Steel stop pins limit three joints of a robot arm, and each needs a soft cover where it meets a casting; with five pins a robot, that makes 1,500 covers a year. The pin is 18 mm across. The cover fills the 20 mm under the pin's 22 mm head and goes on from the other end before the pin is fitted. In the tightest place the pin travels on a 123 mm radius and meets both sides of one lug, 31 mm wide, but must not touch it within ±165° of the opposite point. The drive can lean on the stop with 9.8 kN; the pin itself takes the energy of a crash.

The cover only has to take the knock out of a slow touch, so a plain ring of polyurethane does: tough, elastic and resistant to grease. It is sawn from tube, which needs no mould.

The bore is 17.5 mm. Stretched by about 3% over the 18 mm pin, it stays put without glue, and the pin's head keeps it from sliding off. The length is the full 20 mm.

The outside is 26 mm, which gives a 4.25 mm wall and stands 2 mm proud of the pin's head all round, so rubber meets the lug first. Half the lug and half the sleeve make about 28.5 mm on the 123 mm radius, or 13.4°. The joint therefore stops near 166.6°, just past its 165°. A sleeve over about 33 mm would touch too early.

CAD program (OpenSCAD, mm):

```openscad
// Stop sleeve.

$fn = 96;

STOP_PIN = 18;
STOP_SLEEVE = [26, 20];  // outside diameter, length
STOP_BORE = STOP_PIN - 0.5;  // it is stretched onto its pin

eps = 0.01;

module ring(bore, outside, thick) {
    difference() {
        cylinder(d = outside, h = thick);
        translate([0, 0, -eps])
            cylinder(d = bore, h = thick + 2 * eps);
    }
}

ring(STOP_BORE, STOP_SLEEVE[0], STOP_SLEEVE[1]);
```
